Behind the cable reel of an electric tunnelling machine, a fairlead leads the 35 mm supply cable in between two upright rollers. This part closes it above and below, and holds the rollers' pins.

1. The pins are 35 mm, 116 mm apart. The rollers are 60 mm across.
2. Upright end posts, 10 mm thick, stand outside the rollers with at least 10 mm of air. They are welded between the two plates.
3. The cable may rub over the plates' front and rear edges and must not be cut.
4. The reel pulls with up to 1.5 kN. If the cable turns a right angle round a roller, that pin takes 2.1 kN, half at each end.

Dust, water and stones; 60 a year.

Two rollers, their air and the posts need 216 mm at least; I take 223, which leaves 13.5 mm beside each roller. The plate is 90 mm deep, so 27.5 mm of steel stands between each pin hole and the edges where the cable rubs.

For 1.05 kN on each hole, 10 mm S355 is ample: 1,050 / (35 × 10) = 3 MPa. The thickness also allows a 5 mm radius on the two long edges of the inner face, where the cable touches.

The plate is laser-cut and its edges are milled round. The pin holes are bored after welding, through both plates in line, since welding would pull holes cut earlier apart and bind the pins. The upper plate is the same piece turned over.

The part in CadQuery (millimetres):

```python
"""Guide plate."""

import cadquery as cq

SIDES = (-1, 1)  # left and right; y runs forward, toward the reel
PIN_D = 35
GUIDE_W = 223
GUIDE_PLATE = (90, 10)
GUIDE_ROLLER_D = 60
GUIDE_GAP = 56
GUIDE_EDGE = 5

GUIDE_PINS = [(s * (GUIDE_ROLLER_D + GUIDE_GAP) / 2, 0) for s in SIDES]

result = (
    cq.Workplane("XY")
    .box(GUIDE_W, *GUIDE_PLATE, centered=(True, True, False))
    .faces(">Z")
    .workplane(origin=(0, 0, 0))
    .pushPoints(GUIDE_PINS)
    .hole(PIN_D)
    .faces(">Z")
    .edges("|X")
    .fillet(GUIDE_EDGE)
)
```
